Closes the rear of an air cylinder, lets air in and out, and carries the tail by which the cylinder can also be hung from a bracket.

Datum: the barrel's rear end, on the axis.

- Barrel: 32 mm bore, 34 mm outside. Its end is rolled 0.7 mm inward over the first 2 mm, and must hold and seal there with an O-ring 29 x 1.5.
- Rubber end pad: 26 mm across, 17 mm bore, 3 mm thick. Its face must lie 9 mm ahead of the datum, where the piston lands.
- Air fitting: R 1/8, facing up, 9 mm behind the datum.
- Bracket: either an M24 x 2 nut, or a 10 mm cross pin 31 mm behind the datum in a fork 20 mm wide.
- Room: a moving frame passes 28 mm from the axis.
- Loads: 1.5 MPa proof pressure; landings of up to 3 kN.

Nearly everything here is round about one axis, so the cover is turned from 6061-T6 bar, then milled for flats, port and cross hole, and anodised.

- **Spigot:** 31.9 mm across and 7 long. A groove at its shoulder takes the rolled barrel end, and the O-ring groove follows. A recess 1 mm deep in its face locates the pad, which stands 2 mm proud at the required 9 mm.
- **Air way:** a 16 mm bore runs back from the recess. The port, 12 mm deep, breaks into it, so no connecting hole is needed.
- **Body:** 35 mm across and 17 long, with a flat on top for the fitting to seat on and one on each side.
- **Tail:** 27 mm long, threaded M24 x 2 up to a 3 mm relief and a 2 mm collar. Two flats 19 mm apart enter the 20 mm fork with 0.5 mm on each side, and the 10 mm hole crosses them.

CAD program (build123d, mm):

```python
"""Rear cover.

y runs forward along the axis, z up; y = 0 is the body's rear face, 17 mm behind the barrel's rear end.
"""

from math import radians, tan
from build123d import *

BORE = 32
EDGE = 0.5
COVER_D = 35
COVER_FLATS = 32
REAR_COVER_L = 17
REAR_PORT = 8
PORT_D = 9.73
PORT_DEPTH = 12
NECK_PITCH = 2
NECK_CHAMFER = 1.5
NECK_RELIEF = (21, 3)
TAIL_L, TAIL_FLATS, TAIL_HOLE, TAIL_HOLE_AT = 27, 19, 10, 14
TAIL_PILOT = 2  # a plain collar; the thread ends in a relief before it
TAIL_MAJOR, TAIL_PITCH_D = 23.85, 22.57  # ISO 965 M24 x 2-6g: 23.68 to 23.96, and 22.49 to 22.66 with the anodising
TAIL_THREAD_ROOT, TAIL_THREAD_TURNS = 0.3, 13  # the tail's thread lies open
SPIGOT_D, SPIGOT_L = 31.9, 7
ROLL_DEPTH = 0.7
ROLL_L = 2
ORING_GROOVE = (29.6, 2.1)
ORING_AT = 3.5
PAD_D = 26
PAD_RECESS = 1
AIR_D, AIR_DEPTH = 16, 22  # depth from the spigot's face
TAIL_ROOT_R = TAIL_PITCH_D / 2 - (NECK_PITCH / 2 - TAIL_THREAD_ROOT) / 2 / tan(radians(30))
MAX = (Align.CENTER, Align.CENTER, Align.MAX)


def facing(at, way):
    return Plane(origin=at, z_dir=way)


def bored_hole(d, depth):
    """A flat-bottomed hole with a lead-in."""
    Cylinder(d / 2, depth, align=MAX, mode=Mode.SUBTRACT)
    Cone(d / 2, d / 2 + EDGE, EDGE, align=MAX, mode=Mode.SUBTRACT)


def step(d, start, end, lead=0.0, trail=0.0):
    """Points (radius, y) of one turned diameter, chamfered at its start and its end."""
    way = 1 if end > start else -1
    first = [(d / 2 - lead, start), (d / 2, start + way * abs(lead))] if lead else [(d / 2, start)]
    last = [(d / 2, end - way * abs(trail)), (d / 2 - trail, end)] if trail else [(d / 2, end)]
    return first + last


def spigot(shoulder, way):
    """A cover's spigot from its shoulder to the pad's recess: the groove for the barrel's end, then the O-ring's."""
    rolled, end = BORE - 2 * ROLL_DEPTH, ORING_AT + ORING_GROOVE[1]
    points = [*step(rolled, 0, ROLL_L), *step(SPIGOT_D, ROLL_L + ROLL_DEPTH, ORING_AT), *step(ORING_GROOVE[0], ORING_AT, end),
              *step(SPIGOT_D, end, SPIGOT_L, 0, EDGE), *step(PAD_D, SPIGOT_L, SPIGOT_L - PAD_RECESS)]
    return [(r, shoulder + way * y) for r, y in points]


def flats(across, y, length, turns):
    """Cuts flats on a piece that lies along y; turn 0 is the top."""
    with Locations(*[Pos(0, y, 0) * Rot(0, turn, 0) * Pos(0, 0, across / 2) for turn in turns]):
        Box(across * 2, length, across, align=(Align.CENTER, Align.MIN, Align.MIN), mode=Mode.SUBTRACT)


def tail_thread_turn():
    """One turn of the 60 degree groove, starting just behind the tail's end."""
    start, root = -TAIL_L - NECK_PITCH, TAIL_ROOT_R
    out = TAIL_MAJOR / 2 - root + 0.05
    narrow, wide = TAIL_THREAD_ROOT / 2, TAIL_THREAD_ROOT / 2 + out * tan(radians(30))
    with BuildPart() as turn:
        with BuildLine():
            helix = Helix(NECK_PITCH, NECK_PITCH, root, center=(0, start, 0), direction=(0, 1, 0))
        out_way = helix @ 0 - Vector(0, start, 0)
        with BuildSketch(Plane(origin=(0, 0, 0), x_dir=out_way, z_dir=out_way.cross(Vector(0, 1, 0)))):
            Polygon((root, start - narrow), (root + out, start - wide), (root + out, start + wide), (root, start + narrow), align=None)
        sweep(is_frenet=True)
    return turn.part


inner, relief, groove = REAR_COVER_L + SPIGOT_L, -TAIL_PILOT - NECK_RELIEF[1], tail_thread_turn()
with BuildPart() as cover:
    with BuildSketch():
        Polygon((0, -TAIL_L), *step(TAIL_MAJOR, -TAIL_L, relief, NECK_CHAMFER), *step(NECK_RELIEF[0], relief, -TAIL_PILOT),
                *step(TAIL_MAJOR, -TAIL_PILOT, 0), *step(COVER_D, 0, REAR_COVER_L, EDGE, EDGE), *spigot(REAR_COVER_L, 1),
                *step(AIR_D, inner - PAD_RECESS, inner - AIR_DEPTH), (0, inner - AIR_DEPTH), align=None)
    revolve(axis=Axis.Y)
    flats(COVER_FLATS, 0, REAR_COVER_L, (0, 90, 270))
    flats(TAIL_FLATS, -TAIL_L, TAIL_L - TAIL_PILOT, (90, 270))
    for k in range(TAIL_THREAD_TURNS):
        add(Pos(0, k * NECK_PITCH, 0) * groove, mode=Mode.SUBTRACT)
    with Locations(facing((TAIL_FLATS / 2, -TAIL_HOLE_AT, 0), (1, 0, 0))):
        Hole(TAIL_HOLE / 2, TAIL_FLATS)
    with Locations((0, REAR_PORT, COVER_FLATS / 2)):
        bored_hole(PORT_D, PORT_DEPTH)

result = cover.part
```
